The pinion of a robot track hangs well below its gearbox, and this part holds the bearing that steadies it. Take the gearbox's mounting face as zero. The gearbox has an 80 mm pilot, 5 long, and sits on a 20 mm steel plate that can be bored and tapped to suit. The bearing is 35 x 72 x 17 with its lower face 108 below zero, and must line up with the pilot. Just under it turns a 55 mm pinion hub. Its top is 111 below zero. Below the plate the part must stay within 93 mm diameter. The bearing brings up to 6.3 kN sideways, reversing at every stop. 150 a year.

Pilot and bearing must share one axis, so I turn both in one chucking, from S355 hollow bar. The part drops into the plate with a 116 mm flange on six M6 screws, whose heads are sunk. The flange's top stays 0.2 below zero, so the gearbox still sits on the plate. The body is 86 outside. Between the fits the bore is relieved to 74, so the bearing slides freely until a short taper leads it into its seat. The seat is bored to 71.975, a light press, because the load reverses and a loose ring would creep. A 3 mm lip with a 66 bore stops the bearing and clears the hub. Under the flange 6.3 kN acts on a 90 mm lever and gives 20 MPa; the bearing moves about 0.015 mm, 0.006 by bending and 0.009 by shear, which counts in so short a tube. Blackening leaves the fits as turned.

The part in FreeCAD (millimetres):

```python
"""Bearing quill. It hangs in the plate under the gearbox, whose mounting face is z = 0."""

import math
import FreeCAD as App
import Part
from FreeCAD import Vector

CLEAR = {4: 4.5, 5: 5.5, 6: 6.6, 8: 9, 10: 11, 12: 13.5, 16: 17.5}
COUNTERBORE = {6: (11, 7), 8: (15, 9), 10: (18, 11), 16: (28, 18)}  # diameter, depth
LEAD = 1  # lead-in chamfers
BEAM_H = 170
BEAM_Z = 80
BEAM_TOP = BEAM_Z + BEAM_H
LAND_H = 1
BED_Z = BEAM_TOP + LAND_H
SHIM_T = 5
RACK_Z = BED_Z + SHIM_T
PINION_L = 44
PINION_Z = RACK_Z - 1
BEARING = (35, 72, 17)
QUILL_SEAT = BEARING[1] - 0.025  # N7, so that the outer ring doesn't creep under the reversing load
BEARING_Z = PINION_Z + PINION_L
PLATE_TOP = 387
SEAT_T = 20
SEAT_BORE = 80
QUILL_D, QUILL_FLANGE, QUILL_T, QUILL_CIRCLE, QUILL_SINK = 86, 116, 10, 102, 0.2  # holds the pinion's bearing in line with the gearbox's pilot
QUILL_SCREWS = [(QUILL_CIRCLE / 2 * math.cos(a), QUILL_CIRCLE / 2 * math.sin(a)) for a in (math.radians(30 + 60 * k) for k in range(6))]
GEAR_Z = PLATE_TOP + SEAT_T
QUILL_LIP, QUILL_LIP_D, QUILL_ROOM = 3, 66, 74
QUILL_L = GEAR_Z - BEARING_Z + QUILL_LIP
GEAR_PILOT = 5


def turned(outline):
    """A solid of revolution about z from (radius, z) corners."""
    points = [Vector(x, 0, z) for x, z in outline]
    face = Part.Face(Part.makePolygon(points + points[:1]))
    return face.revolve(Vector(0, 0, 0), Vector(0, 0, 1), 360)


def screw_hole(size, through):
    """The room of a counterbored clearance hole, downward from z = 0."""
    d, deep = COUNTERBORE[size]
    down = Vector(0, 0, -1)
    head = Part.makeCylinder(d / 2, deep, Vector(0, 0, 0), down)
    shank = Part.makeCylinder(CLEAR[size] / 2, through, Vector(0, 0, 0), down)
    return head.fuse(shank).removeSplitter()


def quill_bore():
    """(diameter, z) from the top: the gearbox's pilot, a relieved length, the bearing's seat, and the lip that it is pressed against."""
    floor, lip = -GEAR_PILOT - LEAD, QUILL_LIP - QUILL_L
    mouth = lip + BEARING[2]
    return [(SEAT_BORE + 2 * LEAD, -QUILL_SINK), (SEAT_BORE, -QUILL_SINK - LEAD), (SEAT_BORE, floor), (QUILL_ROOM, floor), (QUILL_ROOM, mouth + 3 * LEAD), (QUILL_SEAT, mouth), (QUILL_SEAT, lip), (QUILL_LIP_D, lip), (QUILL_LIP_D, -QUILL_L)]


r, flange = QUILL_D / 2, QUILL_FLANGE / 2
quill = turned([(r - LEAD, -QUILL_L), (r, LEAD - QUILL_L), (r, -QUILL_T), (flange, -QUILL_T), (flange, -QUILL_SINK), *[(d / 2, z) for d, z in quill_bore()]])
for x, y in QUILL_SCREWS:
    quill = quill.cut(screw_hole(6, QUILL_T).translated(Vector(x, y, 0)))

result = quill
Part.show(result)
```
